A humanoid robot's whole upper body turns on this deck, which joins the waist's pitch joint to the yaw drive above it. Counting from the pitch axis, the yaw output faces down at 72 mm, with a 32 mm spigot and six M6 threads on a 68 mm circle; two side cheeks stand 111 mm apart, each with four M6 screws at -36, -12, 12 and 36 mm fore and aft, 66 up, and the driven one, on the robot's left, also brings two 6 mm dowels at ±24 that stand 12 mm out. Below, the pitch drive fills a radius of 58 mm, and a light apron hangs from three M4 screws 61 mm ahead of the axis, at -30, 0 and 30 mm across and 66 up. The pitch drive peaks at 420 N m, and its brake holds up to 547 N m; 50 a year.

Between the yaw output at 72 mm and the pitch drive's 58 mm radius there are 14 mm. The deck takes 12 of them and keeps 2 mm clear of the drive. For the same reason the six M6 screws into the yaw output, which enter from below, have counterbores 6 mm deep, so their heads end flush.

It is a flat block of 7075-T6, 111 x 105 mm, milled on the faces and drilled from the edges. The M6 threads for the cheeks lie in the middle of the thickness, with 3 mm of metal above and below, and are 11 mm deep.

Pitch torque arrives through the driven cheek's two dowels, and the most of it when the brake holds: 547 N m / 48 mm = 11.4 kN each. Over 6 x 12 mm that is a pressure of 158 MPa. The force points up or down, so it also tries to shear out the 3 mm of metal over or under each hole: 11.4 kN / (2 x 3 x 12 mm) = 158 MPa. In shear 6061-T6 yields at about 160 MPa and 7075-T6 at about 290, which is why the deck is 7075. The front hole is reamed to 6.02 mm, so that the deck slides onto the dowels at assembly and nothing has to be pressed against the drive. The rear one is milled as a slot, 6.2 mm long fore and aft and also 6.02 mm high, so it takes its share of the up and down force. With two round holes, m6 dowels of up to 6.012 mm would leave only 0.008 mm for errors in spacing between cheek and deck, too little for two parts milled apart; the slot allows almost 0.1 mm either way.

CAD program (CadQuery, mm):

```python
"""Waist deck."""

import math
import cadquery as cq

LEAD_IN = 0.5                   # chamfer on pilots, seats and shaft ends
SLIP = 0.04                     # play of a pilot or a bonded seat, off the shaft
DOWEL = 6
PITCH = {4: 0.7, 6: 1}
CLEAR = {6: 6.6}
SINK = {6: 10.8}                # counterbores

# the module's output
BOLTS = 6
OUT_CIRCLE = 68
OUT_SCREW = 6
SPIGOT = 32

WAIST_LENGTH = 97
IDLER_GAP = 14
PLATE = 12
WAIST_HALF = (WAIST_LENGTH + IDLER_GAP) / 2
DECK_TOP, DECK_FRONT, DECK_BACK = 72, 61, 44          # from the waist's centre
DECK_SCREWS = [(y, DECK_TOP - PLATE / 2) for y in (-36, -12, 12, 36)]
DECK_DOWELS = [(s * 24, DECK_TOP - PLATE / 2) for s in (1, -1)]      # they take the pitch torque from the driven cheek
DECK_SLOT = 6.2                 # length, fore and aft, of the rear dowel's slot
APRON_SCREWS = [(x, DECK_TOP - PLATE / 2) for x in (-30, 0, 30)]
DOWEL_DEEP = 13


def taps(workplane, points, screw, depth):
    """Blind tapped holes, drilled three pitches deeper than the thread."""
    core = round((screw - PITCH[screw]) * 20) / 20
    floor = depth + 3 * PITCH[screw]
    tip = floor + core / 2 / math.tan(math.radians(59))
    drill = (
        cq.Workplane("XZ")
        .polyline([(0, 0), (screw / 2, 0), (screw / 2, -depth), (core / 2, -depth), (core / 2, -floor), (0, -tip)])
        .close()
        .revolve(360, (0, 0, 0), (0, 1, 0))
    )
    return workplane.pushPoints(points).eachpoint(drill.val(), useLocalCoordinates=True)


def make_waist_deck():
    """Origin: the waist's centre, where the pitch axis (x) meets the yaw axis (z). The robot faces -y; its left side is +x."""
    driven = cq.Workplane("YZ", origin=(WAIST_HALF, 0, 0))
    idle = cq.Workplane(cq.Plane(origin=(-WAIST_HALF, 0, 0), xDir=(0, -1, 0), normal=(-1, 0, 0)))
    apron = cq.Workplane("XZ", origin=(0, -DECK_FRONT, 0))

    # plate with the pilot bore and screw holes of the module's output
    deck = (
        cq.Workplane("XY", origin=(0, 0, DECK_TOP - PLATE))
        .moveTo(0, (DECK_BACK - DECK_FRONT) / 2)
        .rect(2 * WAIST_HALF, DECK_FRONT + DECK_BACK)
        .extrude(PLATE)
        .edges("|Z")
        .fillet(2)
        .faces(">Z")
        .workplane(origin=(0, 0, 0))
        .hole(SPIGOT)
        .edges(cq.selectors.RadiusNthSelector(-1))
        .chamfer(LEAD_IN)
        .faces("<Z")
        .workplane(origin=(0, 0, 0))
        .polarArray(OUT_CIRCLE / 2, 0, 360, BOLTS)
        .cboreHole(CLEAR[OUT_SCREW], SINK[OUT_SCREW], OUT_SCREW)
    )

    deck = (
        deck.cut(taps(driven, DECK_SCREWS, 6, 11))
        .cut(taps(idle, DECK_SCREWS, 6, 11))
        .cut(taps(apron, APRON_SCREWS, 4, 10))
    )

    # reamed to slide over the front dowel
    rear, front = DECK_DOWELS
    high = DOWEL + SLIP / 2
    mouth = high + 2 * LEAD_IN
    deck = deck.copyWorkplane(driven).pushPoints([front]).cskHole(high, mouth, 90, depth=DOWEL_DEEP)

    # for the second dowel: as high as a reamed hole, but longer across, with a countersunk mouth
    outline = cq.Sketch().rect(DECK_SLOT, high).vertices().fillet(DOWEL / 2)
    slot = cq.Workplane("YZ", origin=(WAIST_HALF, *rear)).placeSketch(outline).extrude(-DOWEL_DEEP)
    sink = cq.Solid.makeCone(mouth / 2, 0, mouth / 2, cq.Vector(WAIST_HALF, *rear), cq.Vector(-1, 0, 0))
    return deck.cut(slot).cut(cq.Workplane(obj=sink))


result = make_waist_deck()
```
